A sheet-metal hood covers the tools of a moving carriage. Its front part comes off for service; the two side sheets stay. Each seam between them needs something behind it that carries the front part. Two a machine, 120 a year.

Take the seam as y 0, forward positive, and the hood's lower edge as z 0. Both sheets are 2 mm steel, lie flush and leave a gap of 1 at the seam. They are 380 high. The front part has 4.5 mm holes at y 12, z 50 and 330, and is undone from outside, with no hand behind.

The front part weighs 6 kg, half on each side, and the carriage can jerk it at 30 m/s². A slide moves up and down 7 mm inside the sheets' inner faces and must not touch anything.

The 7 mm to the moving slide settles this piece. A flat bar 4 mm thick leaves 3 mm free, and 4 mm is enough for nearly six turns of M4. No nut has to stand out behind it. An M4 x 6 screw through the 2 mm sheet ends flush with the inner face.

It is S235, so it can be welded to the fixed side sheet, and laser cut to 44 x 360 mm. The seam runs down its middle. The rear 22 mm take the weld, and the front 22 mm lie behind the hood, with 8 mm of metal in front of the two tapped holes. Both ends stop 10 mm short of the hood's edges.

At the worst jerk one side of the hood pushes with 3 x 30 = 90 N. The strap runs along most of the seam, so where the sheet is pressed inward it leans on the strap and not on the screws alone. On the other side a sideways jerk pulls the sheet away from its strap, and there the two screws take the 90 N alone. That is a direct pull of 45 N each, which is little for M4 in 4 mm of steel.

CAD program (CadQuery, mm):

```python
"""Hood strap. The seam lies at y 277 and the hood's lower edge at z 1240; forward is -y, and x 0 is the middle of the thickness."""

import cadquery as cq

TAPPED_T = 4
HOOD_SEAM = 277
HOOD_Z = (1240, 1620)
STRAP_SCREW_ZS = (1290, 1570)

result = (
    cq.Workplane("YZ", origin=(0, HOOD_SEAM, sum(HOOD_Z) / 2))
    .box(44, HOOD_Z[1] - HOOD_Z[0] - 20, TAPPED_T)
    .pushPoints([(-12, z - sum(HOOD_Z) / 2) for z in STRAP_SCREW_ZS])
    .circle(4 / 2)
    .cutThruAll()
)
```
